- Holds the louvre blades behind an air inlet in a generator's door, and stops fingers and rodents.
- Datum: the window's vertical centreline and the lower bend of the lowest blade; depths from the door skin's inner face.
- Window: 504 mm wide, from 12 to 370 mm high.
- Blades: five, 520 mm long and 50 mm deep, about 0.75 kg each. They reach from 12 mm below the datum to 360 mm above it, and are held by their ends. Their pitch is 75 mm, and each rises inward at 45° to an upright lip 12 mm high.
- Sound trap: about 4.5 kg, welded on. Its side walls stand 524 mm apart inside and start 40 mm deep. Its lining begins at 153 mm.
- Air: 0.75 m³/s inward. Nothing thicker than 12 mm may get through.
- Rain reaches the blades.
- Two a set, 600 a year.

One folded box does both jobs: its cheeks hold the blades and its back is the guard. It is 524 mm wide outside, so with 2 mm sheet the cheeks stand 520 mm apart and meet the blades' ends. The trap's walls slide over the same cheeks and lap them by 14 mm.

At 54 mm deep, the back clears the blades by 2 mm. The box runs from 16 mm below the datum to 378 mm above it, so it surrounds the window and has an edge to weld to the door on all four sides.

The back has 184 slots of 118 x 5 mm, in four columns, at a pitch of 8 mm. Ten millimetres would stop a 12 mm object, and so fingers and rats, but it is 3 to 4 mm too wide for mice, which get through a gap of 6 to 7 mm. Five millimetres stops them with at least 1 mm in hand. The slots add up to 0.109 m², but the lowest blade and the lips of all five shut off nearly a third. The air passes the remaining 0.076 m² at about 10 m/s. Webs of 3 mm between rows keep the area up, and 5 mm uprights tie them.

DC01 sheet is laser cut and folded. The folds stop 5 mm short of the corners so that they do not collide.

The part in CadQuery (millimetres):

```python
"""Door louvre cage."""

import cadquery as cq


class Louvre:
    def __init__(self, w, h):
        self.w = w
        self.h = h


DOOR_LOUVRE = Louvre(504, 370)
BLADE_T = 2
BLADE_LIP = 12
LOUVRE_LAP = 8
CAGE_D = 54
CAGE_COLUMNS, CAGE_WEB, CAGE_SLOT, CAGE_PITCH = 4, 5, 5, 8  # a mouse gets through a slot of 6


def channel(width, depth, length, t):
    """A bent sheet channel along Z, open towards -Y, with inside radius t at both bends."""
    outer = (
        cq.Workplane("XY")
        .box(width, depth, length, centered=(True, False, True))
        .edges("|Z and >Y")
        .fillet(2 * t)
    )
    inner = (
        cq.Workplane("XY")
        .box(width - 2 * t, depth - t, length, centered=(True, False, True))
        .edges("|Z and >Y")
        .fillet(t)
    )
    return outer.cut(inner)


def louvre_room(louvre, x=0, z=0, play=0):
    """Left, right, foot and head of a louvre's cage."""
    half = louvre.w / 2 + LOUVRE_LAP + BLADE_T + play
    return x - half, x + half, z - BLADE_LIP - 4 - play, z + louvre.h + LOUVRE_LAP + play


louvre = DOOR_LOUVRE

x0, x1, z0, z1 = louvre_room(louvre)
short, pitch = 2 * BLADE_T + 1, (louvre.w - 2 * CAGE_WEB) // CAGE_COLUMNS
middle = ((x0 + x1) / 2, 0, (z0 + z1) / 2)

sides = channel(x1 - x0, CAGE_D, z1 - z0 - 2 * short, BLADE_T).translate(middle)
foot_and_head = (
    channel(z1 - z0, CAGE_D, x1 - x0 - 2 * short, BLADE_T)
    .rotate((0, 0, 0), (0, 1, 0), 90)
    .translate(middle)
)
slots = (
    cq.Workplane("XZ", origin=(middle[0], CAGE_D, middle[2]))
    .rarray(pitch, CAGE_PITCH, CAGE_COLUMNS, louvre.h // CAGE_PITCH)
    .rect(pitch - CAGE_WEB, CAGE_SLOT)
    .extrude(BLADE_T)
)

result = sides.union(foot_and_head).cut(slots)
```
